- Holds two transformers and a choke behind a window in an outdoor battery's rear wall, and sheds their share of 200 W converter loss without a fan.
- Datum: the window's middle, on the wall's outer seat; x right seen from inside, z up, y rearward, in mm.
- Window 64 x 184; seat x ±46, z -118.8 to 131.2.
- M4 screws come from inside at x ±38, z -107.8, 58.2 and 102.2, and at x 38, z -36.8.
- Transformers: centred at z ±56.8, cores 59.8 wide and 62 high, coils 43.2 deep. The choke, 48.8 across, sits between. All lie on a 1 mm heat pad and may reach forward through the window.
- Liquid resin is poured round them before mounting, open side up.
- A silicone ring, 1.6 wide and 2.6 high, seals the seat to IP66.
- Room: x ±49, y up to 48.5.
- 30,000 yearly.

Walls, fins, screw bosses and seal groove all belong on one tight, heat-conducting part, which suits a die casting in A380. Only the flange is then faced, drilled and tapped.

- **Depth:** of the 48.5 allowed, 10 goes to fins and 3 to the wall, which leaves 35.5 inside. Coil and pad need 44.2, so the coils stand 8.7 forward through the window.
- **Fins:** six, at a pitch of 15, run upright with the rising air. Their flat tips lie in one plane, so the box stands on them while the resin is poured. The lower edge is bevelled by 16 to lead air onto the back.
- **Seal:** the groove is 2.0 deep and squeezes the 2.6 ring by 23%. It runs outside the screws, so these need no seals of their own.
- **Threads:** seven blind M4 holes, 9.5 deep, end inside their bosses and let no water in. Between thread and groove 2 mm of metal remains.

CAD program (CadQuery, mm):

```python
"""Magnetics box, in the whole battery's axes: the brief's datum lies at x -22.5, y 232.5, z 177.75."""

from math import radians, sin, tan
import cadquery as cq


def slope(degrees):
    return tan(radians(degrees))


RIGHT = (1, 0, 0)
REAR = (0, 1, 0)
ROOT_R = 0.8
STEP_R = 1
WALL_R = 1.5
STOCK = 0.5
SHARP = sin(radians(20))
DEPTH = 281
BOSS_DRAFT = 2
GROOVE_LAND = 1.4
GROOVE_DEPTH = 2
GROOVE_DRAFT = 3
GASKET_R = 0.55
BOX_GROOVE_W = 2.6
DRAFT = 1.5
BASE_Y = 232
FIN_FIRST = 210
FIN_PITCH = 15
FIN_COUNT = 28
FIN_TIP = 1.8
FIN_R = (22, 10)
FIN_X = [FIN_FIRST - k * FIN_PITCH for k in range(FIN_COUNT)]
BOX_FINS, BOX_FIN_Z = range(13, 19), (61, 307.5)
EJECTOR_W, EJECTOR_H, EJECTOR_Z, EJECTOR_TURN = 4.4, 8.5, ((269.5, 163.5), (219.5, 113)), 14
BOX_X, BOX_W, BOX_Z, BOX_BEVEL = -22.5, 77, (63.5, 284), (16, 5)
BOX_FLANGE_W, BOX_FLANGE_Z, BOX_FLANGE_T, BOX_FLANGE_R = 92, (59, 309), 4, 8
BOX_FLANGE = (BOX_X, sum(BOX_FLANGE_Z) / 2, BOX_FLANGE_W, BOX_FLANGE_Z[1] - BOX_FLANGE_Z[0], BOX_FLANGE_R, BOX_GROOVE_W)
BOX_Y = 271
BOX_WALL = 3
BOX_BOSS_Y = 247
BOX_SEAT_Y, BOX_BOSS, BOSS_ROOT_R = BASE_Y + STOCK, 9.5, 0.6
BOX_SCREWS = [(BOX_X + 38, z) for z in (70, 141, 236, 280)] + [(BOX_X - 38, z) for z in (70, 236, 280)]
POST_D = 8
TAPPED_D, TAPPED_DEPTH = 4, 9.5


def seat(at):
    """The plane through a point that faces the rear."""
    return cq.Plane(at, RIGHT, REAR)


def pad(at, w, h, depth, r, draft):
    """A block with round corners that narrows by the draft, or widens if that is negative."""
    outline = cq.Sketch().rect(w, h).vertices().fillet(r)
    return cq.Workplane(seat(at)).placeSketch(outline).extrude(depth, taper=draft)


def rib(xs, ys, zs):
    """A drafted block whose root, at the first y, spans xs and zs."""
    w, depth, h = xs[1] - xs[0], ys[1] - ys[0], zs[1] - zs[0]
    lean = depth * slope(DRAFT)
    return cq.Workplane(origin=(sum(xs) / 2, ys[0], sum(zs) / 2)).wedge(
        w, depth, h, lean, lean, w - lean, h - lean, centered=(True, False, True)
    )


def corners(part, hollow=True):
    """The sharp edges of a piece: its inside corners, or its outside ones."""
    solid = part.solids().val()
    normals = {}
    for face in part.faces().vals():
        for edge in face.Edges():
            normal = face.normalAt(edge.positionAt(0.5)).normalized()
            normals.setdefault(edge.hashCode(), []).append(normal)

    def chosen(edge):
        sides = normals[edge.hashCode()]
        first, last = sides[0], sides[-1]
        if first.cross(last).Length <= SHARP:
            return False
        # a step square to the bisector stays in the material only at an inside corner
        return solid.isInside(edge.positionAt(0.5) + (first - last) * 0.01) == hollow

    return [edge for edge in part.edges().vals() if chosen(edge)]


def blend(part, features, r=ROOT_R):
    """Adds features to a piece, with a fillet at their roots."""
    before = {edge.hashCode() for edge in part.edges().vals()}
    joined = part.union(cq.Workplane().newObject(features))
    roots = [edge for edge in corners(joined) if edge.hashCode() not in before]
    return joined.newObject(roots).fillet(r)


def about(middle, size):
    return middle - size / 2, middle + size / 2


def fin(zs, ejectors=()):
    lean = 2 * (DEPTH - BASE_Y) * slope(DRAFT)
    blade = rib(about(0, FIN_TIP + lean), (BASE_Y, DEPTH), zs)
    for end, r in zip(("<Z", ">Z"), FIN_R):
        blade = blade.edges("|X and >Y").edges(end).fillet(r)
    pads = [rib(about(0, EJECTOR_W + lean), (BASE_Y, DEPTH), about(z, EJECTOR_H + lean)).val() for z in ejectors]
    return blend(blade, pads, STEP_R) if pads else blade


def fins(numbers, zs):
    """Fins with their ejector pads, whose heights alternate from fin to fin; fin EJECTOR_TURN has both sets."""
    return [
        fin(zs, EJECTOR_Z[k % 2] * (k <= EJECTOR_TURN) + EJECTOR_Z[1 - k % 2] * (k >= EJECTOR_TURN))
        .translate((FIN_X[k], 0, 0))
        .solids()
        .val()
        for k in numbers
    ]


def groove(flange, y):
    """The gasket's cast groove in a flange that is milled to the depth y."""
    x, z, w, h, r, wide = flange
    grown = STOCK * slope(GROOVE_DRAFT)
    at, depth = (x, y - STOCK, z), GROOVE_DEPTH + STOCK
    outer, inner = GROOVE_LAND - grown, GROOVE_LAND + wide + grown
    channel = pad(at, w - 2 * outer, h - 2 * outer, depth, r - outer, GROOVE_DRAFT)
    channel = channel.cut(pad(at, w - 2 * inner, h - 2 * inner, depth, r - inner, -GROOVE_DRAFT))
    return channel.faces(">Y").edges().fillet(GASKET_R)


def box_body(wall):
    body = rib(about(BOX_X, BOX_W - 2 * wall), (BASE_Y, BOX_Y - wall), (BOX_Z[0] + wall, BOX_Z[1] - wall))
    for end, size in zip(("<Z", ">Z"), BOX_BEVEL):
        body = body.edges("|X and >Y").edges(end).chamfer(size - wall / 2)
    return body.edges("|X and (not <Y)").fillet(2 * WALL_R)


def box_room():
    room = box_body(BOX_WALL).faces("<X or >X").edges("not <Y").fillet(WALL_R)
    depth = BOX_Y - BASE_Y
    post = cq.Solid.makeCone(POST_D / 2, POST_D / 2 + depth * slope(DRAFT), depth)
    posts = [post.moved(cq.Location(seat((x, BASE_Y, z)))) for x, z in BOX_SCREWS]
    room = room.cut(cq.Workplane().newObject(posts))
    rims = [edge for edge in corners(room, hollow=False) if edge.Center().y > BASE_Y + 0.01]
    return room.newObject(rims).fillet(ROOT_R)


def box_casting():
    x, z, w, h, r, _ = BOX_FLANGE
    box = pad((x, BASE_Y, z), w, h, STOCK + BOX_FLANGE_T, r, DRAFT).union(box_body(0))
    box = box.newObject(corners(box)).edges("|X").fillet(STEP_R)
    box = blend(box, fins(BOX_FINS, BOX_FIN_Z))
    bosses = [
        pad((x, BASE_Y, z), BOX_BOSS, BOX_BOSS, BOX_BOSS_Y - BASE_Y, 2, BOSS_DRAFT)
        .faces(">Y")
        .edges()
        .fillet(STEP_R)
        .solids()
        .val()
        for x, z in BOX_SCREWS
    ]
    box = blend(box, bosses, BOSS_ROOT_R)
    return box.cut(box_room()).cut(groove(BOX_FLANGE, BOX_SEAT_Y))


milled = (
    cq.Workplane("XZ", origin=(BOX_FLANGE[0], BOX_SEAT_Y, BOX_FLANGE[1]))
    .rect(2 * BOX_FLANGE[2], 2 * BOX_FLANGE[3])
    .extrude(2 * STOCK)
)
tapped = (
    cq.Workplane("XZ", origin=(0, BOX_SEAT_Y, 0))
    .pushPoints(BOX_SCREWS)
    .circle(TAPPED_D / 2)
    .extrude(-TAPPED_DEPTH)
)

result = box_casting().cut(milled).cut(tapped)
```
